In our pyrometer's sight, a small relay lens stands behind a glass reticle and turns the picture upright. Design its holder. Datum is the optics block's rear face, on the sight's axis.

- The block has an M12 x 1 port, 10.5 mm deep. Inside it lies the reticle's cell, 10 mm across, its rear end 7.7 mm in. Set screws shift the cell sideways by up to 0.5 mm; the holder must keep it from backing out without clamping it.
- The lens is 8 mm across with a 3 mm edge, and bulges 0.6 mm to the rear. Its front rim belongs 18.5 mm behind the datum.
- Light needs 6 mm clear, without glare from the walls.
- A circuit board's edge lies 7.5 mm above the axis and the block's foot 7.5 mm below it. The eyepiece's tube, removed with the rear panel, begins 23.5 mm behind the datum.
- It sits in a closed case, in surroundings up to 60 °C.
- 600 a year.

Lens and reticle must keep their distance through every repair, so the holder screws into the same block as the reticle. It is one turned tube of 6061, anodised black inside and out against glare.

A shoulder meets the block's rear face and fixes the length. The tube reaches 22.5 mm back from it, and the lens seat is 4 mm deep, which puts the lens's front rim at 18.5 mm. The seat also covers the 0.6 mm bulge. The eyepiece's tube stays 1 mm away and can leave with the panel.

Forward of the shoulder the M12 x 1 end is 7.5 mm long. It stops 0.2 mm short of the reticle's cell: the cell cannot back out, but can still be shifted. A 2 mm relief at the shoulder lets the thread run out, so that the shoulder seats.

The outside is 14 mm, 0.5 mm clear of board and foot. The 7 mm bore passes the light and leaves a ledge for the 8 mm lens.

The part in OpenSCAD (millimetres):

```openscad
// Relay tube. z = 0 is its rear end, 22.5 mm behind the block's rear face; z runs forward, into the block.
// RELAY_Y (the lens's front rim) and BLOCK_Y (the block's rear face) are measured forward from the case's rear end.

$fn = 96;

RELAY_Y = 66.5;
RELAY_D = 8;
RELAY_T = 3;
LIGHT_D = 7;
BLOCK_Y = 85;
SIGHT_PORT_D = 12;
PORT_SPIGOT = 7.5;
SIGHT_D = 14;
RELAY_SEAT = RELAY_T + 1;
RELAY_TUBE_Y = RELAY_Y - RELAY_SEAT;
RELAY_SHOULDER = BLOCK_Y - RELAY_TUBE_Y;
RELAY_L = RELAY_SHOULDER + PORT_SPIGOT;
SIGHT_CHAMFER = 0.3;
PORT_CHAMFER = 0.7;

// Outlines as [diameter, z], from the bottom up
RELAY_OUT = [
    [SIGHT_D - 2 * SIGHT_CHAMFER, 0],
    [SIGHT_D, SIGHT_CHAMFER],
    [SIGHT_D, RELAY_SHOULDER],
    [SIGHT_PORT_D, RELAY_SHOULDER],
    [SIGHT_PORT_D, RELAY_L - PORT_CHAMFER],
    [SIGHT_PORT_D - 2 * PORT_CHAMFER, RELAY_L]
];
RELAY_IN = [
    [RELAY_D + 0.1, 0],
    [RELAY_D + 0.1, RELAY_SEAT],
    [LIGHT_D, RELAY_SEAT],
    [LIGHT_D, RELAY_L]
];

// Thread relief: [diameter, start, width]
RELAY_RELIEF = [SIGHT_PORT_D - 1.4, RELAY_SHOULDER, 2];

module half_section(outside, inside) {
    corners = concat(outside, [for (i = [len(inside) - 1 : -1 : 0]) inside[i]]);
    polygon([for (c = corners) [c[0] / 2, c[1]]]);
}

module groove_section(groove) {
    translate([groove[0] / 2, groove[1]])
        square([groove[0] / 2, groove[2]]);
}

rotate_extrude()
    difference() {
        half_section(RELAY_OUT, RELAY_IN);
        groove_section(RELAY_RELIEF);
    }
```
